- Carries a robot's wrist reducer on the front of the forearm, and encloses the oil behind it.
- Datum: the forearm's front face and axis.
- Forearm: 208 mm across, bore 150 mm and 6 mm deep, 20 M8 threads on a 184 mm circle.
- Reducer: flange 208 mm across, its back 89 mm from the datum; spigot 160 mm, 28 mm long; 20 holes for M8 on the same circle.
- A turning tube, 50 mm across, passes through. Its seal is 72 mm outside and 8 mm wide, at the forearm's end.
- Load at the datum: 1.4 kN·m of bending, 2.0 kN·m of peak torque.
- The oil must be filled and drained with the arm level.
- Outside: hose holders for M5 at the bottom (57 mm from the datum) and 54° up one side (63 mm); an M10 hose fitting level on that side (33 mm).
- 1,000 a year.

The reducer's seat, the pilot and the seal's bore must share one axis. Turning gives that, so the housing comes from 6061-T6 bar in two chuckings; a casting would need the same cuts and could leak through its pores.

Twenty long M8 screws pass right through, from the reducer's flange into the forearm, and clamp all three pieces at once. With 25 kN each and a friction of 0.1 they hold 20 × 25 × 0.1 × 0.092 = 4.6 kN·m, over twice the peak torque. Their 9 mm holes leave about 7 mm of wall to either side at the reducer's seat.

The outside is 208 mm, flush with its neighbours. Inside, a 140 mm oil room lies between the 160 mm seat and a wall with a 58 mm hole. On the forearm's side of that wall lies the seal's 72 mm bore. At the reducer's flange, anaerobic flange sealant keeps the oil in, laid in a closed bead inside the screws.

Fill and drain ports, M10 × 1, stand at top and bottom. All radial holes lie between two screws. Two shallow grooves run round the outside.

CAD program (build123d, mm):

```python
"""Roll housing. Z runs along its axis toward the reducer, with the forearm's front face at z = 537; +y is up."""

import math
from typing import NamedTuple
from build123d import *

FOREARM_L = 1000
PITCH = {3: 0.5, 4: 0.7, 5: 0.8, 6: 1, 8: 1.25, 10: 1.5, 12: 1.75, 16: 2, 20: 2.5, 24: 3}
CLEAR = {3: 3.4, 4: 4.5, 5: 5.5, 6: 6.6, 8: 9, 10: 11, 12: 13.5, 16: 17.5, 20: 22, 24: 25}
SINK = {6: 11, 8: 15, 12: 20, 16: 26, 20: 32}  # counterbores
KEY_W = 5
KEY_SUNK = 3
PILOT_PLAY = 0.15
LEAD_IN = 1  # chamfer of milled seats


def spot(axis, at, level):
    """The point that lies at `level` along an axis, and at `at` across it."""
    u, v = at
    return Vector({"x": (level, u, v), "y": (u, level, v), "z": (u, v, level)}[axis])


def way(side):
    return spot(side[1], (0, 0), 1 if side[0] == "+" else -1)


def across(axis, level):
    return Pos(spot(axis, (0, 0), level)) * Location({"x": Plane.YZ, "y": Plane.XZ, "z": Plane.XY}[axis])


def polar(r, angle, centre=(0, 0)):
    return (centre[0] + r * math.cos(math.radians(angle)), centre[1] + r * math.sin(math.radians(angle)))


def ring(r, count, first=0, centre=(0, 0)):
    return [polar(r, first + 360 * k / count, centre) for k in range(count)]


def outline(points):
    """A polygon; a third number rounds that corner."""
    corners = [Vector(p[0], p[1]) for p in points]
    bends = []
    for k, (p, corner) in enumerate(zip(points, corners)):
        back, on = (corners[k - 1] - corner).normalized(), (corners[(k + 1) % len(corners)] - corner).normalized()
        r, half = p[2] if len(p) > 2 else 0, math.radians(back.get_angle(on)) / 2
        bends.append((corner + back * (r / math.tan(half)), corner + (back + on).normalized() * (r / math.sin(half) - r), corner + on * (r / math.tan(half))) if r else (corner,))
    edges = []
    for bend, following in zip(bends, bends[1:] + bends[:1]):
        edges += [Edge.make_three_point_arc(*bend)] if len(bend) > 1 else []
        edges.append(Edge.make_line(bend[-1], following[0]))
    face = Face(Wire(edges))
    return Sketch([face if face.normal_at().Z > 0 else -face])


def lobes(u0, r0, u1, r1):
    """Two circles on the u axis, and the tangents between them."""
    a = 90 - math.degrees(math.asin((r0 - r1) / (u1 - u0)))
    p, q = polar(r0, a, (u0, 0)), polar(r1, a, (u1, 0))
    with BuildSketch() as sketch:
        with BuildLine():
            Line(p, q)
            ThreePointArc(q, (u1 + r1, 0), (q[0], -q[1]))
            Line((q[0], -q[1]), (p[0], -p[1]))
            ThreePointArc((p[0], -p[1]), (u0 - r0, 0), p)
        make_face()
    return sketch.sketch


def slab(sketch, axis, a, b, mode=Mode.ADD, draft=0, edge=0):
    """Extrudes a sketch from a to b along an axis, with draft toward b, or with its rims rounded."""
    run = spot(axis, (0, 0), b - a).normalized()
    face = (across(axis, a) * sketch).face()
    face = face if face.normal_at().dot(run) > 0 else -face
    solid = extrude(face, abs(b - a), dir=run, taper=draft, mode=Mode.PRIVATE).solid()
    if edge:
        solid = solid.fillet(edge, [e for e in solid.edges() if abs((e @ 0.5 - e @ 0.25).dot(run)) < 1e-6])
    add(solid, mode=mode)


def spun(profile, axis="z", at=(0, 0), mode=Mode.ADD):
    """Revolves (radius, level) corners about an axis."""
    origin, run = spot(axis, at, 0), way("+" + axis)
    out = way("-z") if axis == "x" else way("-x")
    revolve(Plane(origin, x_dir=out, z_dir=out.cross(run)) * outline(profile), Axis(origin, run), mode=mode)


class Turned(NamedTuple):
    """A stepped round piece: (diameter, level where that step ends), outside and inside."""
    start: float
    outside: list
    inside: list = []
    edge: float = 0.5

    @property
    def end(self):
        return self.outside[-1][1]

    def side(self, inner):
        """(radius, level) corners of the outside or the bore; ends and shoulders are chamfered, grooves are not."""
        steps = (self.inside or [(0, self.end)]) if inner else self.outside
        sign, last = (-1 if inner else 1), len(steps) - 1
        size = [sign * d for d, _ in steps]
        sunk = [0 < k < last and max(size[:k]) > size[k] < max(size[k + 1:]) for k in range(last + 1)]
        points, z0 = [], self.start
        for k, (d, z1) in enumerate(steps):
            r, c = d / 2, self.edge if d else 0
            before = c and (k == 0 or size[k] - size[k - 1] > 3 * c and not sunk[k - 1])
            after = c and (k == last or size[k] - size[k + 1] > 3 * c and not sunk[k + 1])
            points += [(r - sign * c, z0), (r, z0 + c)] if before else [(r, z0)]
            points += [(r, z1 - c), (r - sign * c, z1)] if after else [(r, z1)]
            z0 = z1
        return points


def turned(piece, axis="z", mode=Mode.ADD):
    bore = piece.side(True)
    while len(bore) > 2 and bore[-1][0] == bore[-2][0] == 0:
        bore.pop()
    shut = [(0, piece.end)] if bore[-1][0] and not piece.inside else []
    if bore[-1][0] == 0 and bore[-1][1] < piece.end:
        shut = [(0, piece.end)]
    spun(piece.side(False) + shut + bore[::-1], axis, mode=mode)


class Pad(NamedTuple):
    """A round face of a casting that is cast with stock and milled flat."""
    point: Vector
    out: Vector
    d: float
    inner: float


class Seat(NamedTuple):
    """A bored seat with a lead-in; `cored` is the diameter that is open under its floor."""
    point: Vector
    out: Vector
    d: float
    depth: float
    cored: float
    above: float


class Groove(NamedTuple):
    """A circlip's groove in a seat; `point` lies level with its inner wall."""
    point: Vector
    out: Vector
    d: float
    width: float
    bore: float


class Holes(NamedTuple):
    """Drilled, reamed or tapped holes; `sink` is a counterbore's (diameter, depth)."""
    points: list
    out: Vector
    d: float
    depth: float
    pitch: float = 0
    through: bool = False
    sink: tuple = ()
    reamed: bool = False


def drilled(side, level, points, d, depth, **more):
    return Holes([spot(side[1], p, level) for p in points], way(side), d, depth, **more)


def tapped(side, level, points, m, depth, through=False, pitch=0):
    return drilled(side, level, points, m, depth, pitch=pitch or PITCH[m], through=through)


def cleared(side, level, points, m, depth, sunk=0):
    return drilled(side, level, points, CLEAR[m], depth, through=True, sink=(SINK[m], sunk) if sunk else ())


def slanted(axis, level, at, angle, m, depth):
    """A tapped hole across an axis, which opens toward `angle`."""
    return Holes([spot(axis, at, level)], spot(axis, polar(1, angle), 0), m, depth, PITCH[m])


def passage(holes, d, depth):
    """Tapped holes that go on through as drillings."""
    return [holes._replace(d=d, depth=depth, pitch=0, through=True), holes]


def ports(side, level, points, depth):
    """Oil ports for taper plugs."""
    return passage(tapped(side, level, points, 10, 11, pitch=1), 8, depth)


def cutters(feature):
    """The solids that a seat or a set of holes takes away."""
    if isinstance(feature, Pad):
        return []
    if isinstance(feature, Groove):
        return [Solid.make_cylinder(feature.d / 2, feature.width, Plane(feature.point, z_dir=feature.out))]
    r, deep = feature.d / 2, feature.depth
    if isinstance(feature, Seat):
        mouth = [(r + LEAD_IN, 0), (r, -LEAD_IN)] if not feature.above else [(r, feature.above)]
        steps, points = [(0, feature.above), *mouth, (r, -deep), (0, -deep)], [feature.point]
    else:
        over = 2 if feature.pitch or not feature.through else 0.5
        mouth = [(feature.sink[0] / 2, over), (feature.sink[0] / 2, -feature.sink[1]), (r, -feature.sink[1])] if feature.sink else [(r, over)]
        core, run_out = r - feature.pitch / 2, deep + 3 * feature.pitch
        foot = [(r, -deep), (core, -deep), (core, -run_out), (0, -run_out)] if feature.pitch else [(r, -deep), (0, -deep)]
        steps, points = [(0, over), *mouth, *([(r, -deep - 0.5), (0, -deep - 0.5)] if feature.through else foot)], feature.points
    tool = Solid.revolve(Face(Wire.make_polygon([(a, 0, b) for a, b in steps])), 360, Axis.Z)
    return [tool.moved(Location(Plane(p, z_dir=feature.out))) for p in points]


def machine(features):
    if tools := [tool for feature in features for tool in cutters(feature)]:
        add(tools, mode=Mode.SUBTRACT)


def key_seats(d, seats):
    """Closed key seats on the +x side of a shaft along z: (middle, length)."""
    for middle, length in seats:
        reach = (length - KEY_W) / 2
        slot = Pos(0, middle) * Rot(0, 0, 90) * lobes(-reach, KEY_W / 2, reach, KEY_W / 2)
        slab(slot, "x", d / 2 - KEY_SUNK, d / 2 + 1, Mode.SUBTRACT)


class Reducer(NamedTuple):
    """Along z toward the output; z = 0 is the back of the case's flange."""
    flange_d: float
    flange_t: float
    spigot_d: float
    spigot_l: float
    carrier_d: float
    out: float
    screw: int
    case_ring: list
    sunk: float
    carrier_screw: int
    carrier_ring: list
    input_d: float
    input_end: float
    pilot_d: float = 0
    recess: tuple = ()  # in the output face: diameter, depth, and the bore behind it


ROLLER = Reducer(208, 42, 160, 28, 140, 54, 8, ring(92, 20, 9), 0, 12, [polar(58, a) for a in (62, 90, 118, 242, 270, 298)], 64, 25, recess=(40, 10, 34))
FOREARM_END = 537
FOREARM_R = 104
ROLL_SEAT = -374
ROLL_SEAMS, SEAM_W = (545, 612), 1.1
ROLL_HOUSING = Turned(FOREARM_END - 5, [(150 - PILOT_PLAY, FOREARM_END), *[step for x in ROLL_SEAMS for step in ((2 * FOREARM_R, x), (2 * FOREARM_R - 1.2, x + SEAM_W))], (2 * FOREARM_R, FOREARM_L + ROLL_SEAT)],
                      [(72, 540), (58, 546), (140, 596), (ROLLER.spigot_d, FOREARM_L + ROLL_SEAT)], 1)
ROLL_PORTS = [*ports("+y", FOREARM_R, [(0, 570)], 35), *ports("-y", -FOREARM_R, [(0, 570)], 35)]  # oil fill and drain
TIE_HOLES = [slanted("z", x, polar(FOREARM_R, angle), angle, 5, 10) for x, angle in ((594, -90), (600, 54))]
HOSE_PARK = slanted("z", 570, (FOREARM_R, 0), 0, 10, 11)  # a blind port, in which the tool's hose is parked
ROLL_HOUSING_CUTS = [cleared("+z", ROLL_HOUSING.end, ROLLER.case_ring, 8, ROLL_HOUSING.end - FOREARM_END), *ROLL_PORTS, *TIE_HOLES, HOSE_PARK]
steps = ROLL_HOUSING
cuts = ROLL_HOUSING_CUTS
keys = ()

with BuildPart() as piece:
    turned(steps)
    machine(cuts)
    key_seats(steps.outside[0][0], keys)

result = piece.part
```
